- Job: hold a rubber buffer that ends the travel of a robot's sprung wheel arm. Two sit under the arms; two sit upside down above them and also take the arm's coil spring.
- Wall: 3 mm steel, upright, with two 6.6 mm holes 36 mm apart, level, and 34 mm from the buffer's seat, on the arm's side of it. M6 × 10 screws come through from the far side, where only a driver reaches.
- Buffer: M6 stud, 6 mm long, its axis 42 mm from the wall and square to the seat. Its foot is at most 30 mm across.
- Spring: 38 mm outside, round the buffer, pressing on the same seat.
- Load: 420 N along the buffer's axis, away from the arm, when one wheel takes the whole robot for a moment.
- Damp floor air; 200 a year, all alike.

One angle serves all four places, since both buffers have the same stud. It is cut from 6 mm S235, folded once and zinc-plated.

The thickness comes from the threads. The wall screws reach 10 − 3 = 7 mm and the buffer's stud 6 mm, so a 6 mm plate gives each a thread as long as its diameter, with no loose nut to hold where no hand fits.

The foot is 64 mm long: the spring's far edge lies at 42 + 19 = 61 mm. Its near edge, at 23 mm, stays off the bend, which ends 12 mm from the wall.

At the upright the load bends the 60 mm wide plate with 420 × 39 = 16 N m, or 16,400/360 = 46 MPa. The upright bears on the wall only beyond the bend, 28 mm from the screws, so each of these is pulled with 420 × 42/28/2 = 315 N.

The model, in FreeCAD:

```python
"""Buffer bracket."""

import FreeCAD as App
import Part
from FreeCAD import Vector
from math import sqrt

SIDES = (1, -1)
WEB = 3
BULKHEAD_Y = (-170, 216)
SPRING_Y = 171
BRACKET, BRACKET_T, BRACKET_R, BRACKET_HOLES = (60, 64, 55), 6, 6, (18, 40)


def drill(piece, places, d, depth):
    """Holes into the piece, from the point of each place against its outward direction."""
    return piece.cut([Part.makeCylinder(d / 2, depth, point, -outward) for point, outward in places])


def angle_bracket(size, thick, radius):
    """A bracket of one fold, from its width, foot and height. Its back lies on x = 0, its underside on z = 0."""
    width, foot, height = size
    y = -width / 2
    bend = radius + thick

    def at(x, z):
        return Vector(x, y, z)

    def fold(r):
        """The quarter circle of the fold, from the foot to the back."""
        mid = bend - r / sqrt(2)
        return Part.Arc(at(bend, bend - r), at(mid, mid), at(bend - r, bend)).toShape()

    profile = Part.Wire([
        Part.makeLine(at(foot, 0), at(bend, 0)),
        fold(bend),
        Part.makeLine(at(0, bend), at(0, height)),
        Part.makeLine(at(0, height), at(thick, height)),
        Part.makeLine(at(thick, height), at(thick, bend)),
        fold(radius),
        Part.makeLine(at(bend, thick), at(foot, thick)),
        Part.makeLine(at(foot, thick), at(foot, 0)),
    ])
    return Part.Face(profile).extrude(Vector(0, width, 0))


BRACKET_SCREW_AT = [(Vector(-WEB, s * BRACKET_HOLES[0], BRACKET_HOLES[1]), Vector(-1, 0, 0)) for s in SIDES]
BUFFER_ON_BRACKET = (Vector(BULKHEAD_Y[1] - WEB - SPRING_Y, 0, BRACKET_T), Vector(0, 0, 1))


def make_buffer_bracket():
    """One under each wheel arm, one upside down over the arm's spring."""
    bracket = angle_bracket(BRACKET, BRACKET_T, BRACKET_R)
    bracket = drill(bracket, [BUFFER_ON_BRACKET], 6, BRACKET_T)
    return drill(bracket, BRACKET_SCREW_AT, 6, WEB + BRACKET_T)


result = make_buffer_bracket()
Part.show(result)
```
